On a water valve, the electric actuator must come off while the main is under pressure. This hub sits on the gearbox's worm shaft and takes the drive from the actuator's shaft. Distances run from the shoulder on the worm shaft.

- Worm shaft: 25 mm across, ground to 24.98 mm, and 36 mm long from the shoulder, with an 8 × 7 × 32 mm key standing 3 mm proud.
- Actuator shaft: 45 mm outside, 28 mm inside. It ends in three axial dogs of 59°, with tips at 36.5 mm and the floors of the gaps at 46.5 mm.
- The two shafts must part and rejoin by a straight axial move.
- Torque either way: 160 N m at the motor's trip, rarely 260 N m by hand.
- Room: a fixed bore of 54 mm around it, and a fixed web 2 mm behind the shoulder.
- The space is not sealed against a flooded chamber.
- Yearly need: 400.

The actuator has to slide off, so the hub drives through three axial dogs that nothing holds endwise. Each spans 59° in a 61° gap, and the 2° of play lets them find each other. They are 10 mm high and stop 0.5 mm short of the opposite floors while the hub stands on its shoulder. Only the actuator's shaft keeps it there: with 0.02 mm of play on the worm shaft, the hub can creep out by that 0.5 mm and touch. The shoulder is then clear, so no thrust passes between the shafts. When the actuator slides off, the hub may come with it, and must be pushed back to the shoulder before the actuator returns.

The dogs overlap over 9.5 mm of height and 8.5 mm of radius. At 260 N m they press with 260,000 / (3 × 18.25 × 8.5 × 9.5) = 59 MPa, which is light.

The key is the tighter spot. At the trip it bears 160,000 / 12.5 / (24 × 3) = 178 MPa. The rare 260 N m raises that to 289 MPa, near the yield of C45, and I accept it only because it is rare.

The keyway is broached right through and comes out in a gap, so it weakens no dog. The 48 mm outside leaves 3 mm to the fixed bore. The hub is turned, milled and blackened; blackening protects little, so flooding may rust it.

The part in CadQuery (millimetres):

```python
"""Claw hub."""

from math import cos, radians, sin
import cadquery as cq

CLAW_FROM = 130
CLAW_TO = 166
CLAW_D = 48
CLAW_BORE = 25
CLAW_KEY = (8, 7, 32)
DOG_H = 10
DOG_GAP = 61
CLAW_GAPS = (60, 180, 300)
KEY_DEPTH = {8: 4, 14: 5.5}  # ISO 773: depth in the shaft, by the key's width


def polar(r, angle):
    return r * cos(radians(angle)), r * sin(radians(angle))


def keyed_bore(body, d, key, start, end):
    """ISO 773 bore along z, its keyway on the -x side."""
    reach = d / 2 + key[1] - KEY_DEPTH[key[0]] + 0.3
    keyway = (
        cq.Workplane("XY", origin=(0, 0, start))
        .center(-reach / 2, 0)
        .rect(reach, key[0])
        .extrude(end - start)
    )
    return (
        body.faces(">Z").workplane(origin=(0, 0, end)).hole(d)
        .edges("%CIRCLE").edges(cq.selectors.RadiusNthSelector(0)).chamfer(0.5)
        .cut(keyway)
    )


def dog_gaps(middles, start, end):
    sketch = cq.Workplane("XY", origin=(0, 0, start))
    for middle in middles:
        sketch = sketch.polyline(
            [polar(r, middle + side * DOG_GAP / 2) for r, side in ((5, -1), (40, -1), (40, 1), (5, 1))]
        ).close()
    return sketch.extrude(end - start)


length = CLAW_TO - CLAW_FROM
hub = cq.Workplane("XY").circle(CLAW_D / 2).extrude(length + DOG_H).edges("%CIRCLE").chamfer(1)
hub = keyed_bore(hub, CLAW_BORE, CLAW_KEY, 0, length + DOG_H)
hub = hub.cut(dog_gaps(CLAW_GAPS, length, length + DOG_H))

result = hub
```
